Four uprights tie together the deck, two floors and the roof of a robot's locker cabinet, and two of them carry the door hinges. All four are to be alike. Heights are from the deck's underside; the hinge face is the side toward the lockers.

- Deck: 4.76 mm thick, 0 to 4.76.
- Floors and roof: 1.9 mm sheet, top faces at 99, 418 and 737. Nothing may stand above 737.
- Every plate has a notch 19.45 mm wide for the upright. The notch's bottom lies 2 mm behind the hinge face.
- Hinges and liners: M4 screws on the centreline at 143.25, 253.25, 363.25, 462.25, 572.25 and 682.25.
- A 100 N pull down on an open door, up to 397 mm from these screws, puts 180 N on the outer ones, 220 mm apart.
- The cabinet is welded aluminium, used indoors.
- 800 a year.

Both doors and floors take their height from this piece, so it should locate the sheets as well as carry them. A 737 mm length of 19.05 mm square 6063-T6 bar fits the notches with 0.2 mm a side and welds to the aluminium plates.

Four grooves, 2 mm deep, are milled across the hinge face. Each plate's edge drops into its groove, which sets the tier heights without measuring in the weld jig. The two floor grooves are 2.1 mm high for the 1.9 mm sheet; those for deck and roof are open at the bar's ends.

Six M4 holes, 9 mm deep, go into the same face, so grooves and threads are cut in one clamping and doors line up with floors.

Taken as 180 N at mid-span between floors, bending is 180 × 319 / 4 = 14.4 N m. Even with a hole right through, 14,400 / 910 gives 16 MPa, low enough for metal softened by welding.

The model, in build123d:

```python
"""Post. z is the height above the ground under the robot: the deck's underside, from which the brief measures, is at z = 378. The hinge face looks toward -x."""

from build123d import *

SHEET = 1.9
HEAVY = 4.76
WALL = 3  # thickness of the plastic covers round the robot's base, below the deck
UP = (Align.CENTER, Align.CENTER, Align.MIN)
SKIN_TOP = 374
CHASSIS_TOP = SKIN_TOP - WALL
DECK_GAP = 7
DECK_Z = CHASSIS_TOP + DECK_GAP
FLOOR_Z = 477
TIER = 319
ROOF_Z = FLOOR_Z + 2 * TIER
POST = 19.05
POST_THREAD = 9
POST_GROOVE = 2
DOOR_LOW = 479.5
DOOR_H = 303.5
DOOR_MID = DOOR_LOW + DOOR_H / 2
HINGE_PITCH = 110


def at(point, axis=(0, 0, 1), x_dir=None):
    """A place whose z runs along the axis."""
    return Plane(origin=point, x_dir=x_dir, z_dir=axis).location


BACKWARD = (-1, 0, 0)
HINGE_ROWS = [DOOR_MID + k * HINGE_PITCH for k in (-1, 0, 1)]
DECK_TOP = DECK_Z + HEAVY
POST_HOLES = [at((-POST / 2, 0, z + lift), BACKWARD) for lift in (0, TIER) for z in HINGE_ROWS]
POST_GROOVES = [(DECK_Z, DECK_TOP), *((FLOOR_Z + lift - SHEET, FLOOR_Z + lift + 0.2) for lift in (0, TIER)), (ROOF_Z - SHEET, ROOF_Z)]  # they set the height of deck, floors and roof

with BuildPart() as post:
    with BuildSketch(Plane.XY.offset(DECK_Z)):
        Rectangle(POST, POST)
    extrude(amount=ROOF_Z - DECK_Z)
    for low, top in POST_GROOVES:
        with Locations((-POST / 2, 0, low)):
            Box(2 * POST_GROOVE, POST, top - low, align=UP, mode=Mode.SUBTRACT)
    with Locations(*POST_HOLES):
        Hole(4 / 2, POST_THREAD)

result = post.part
```
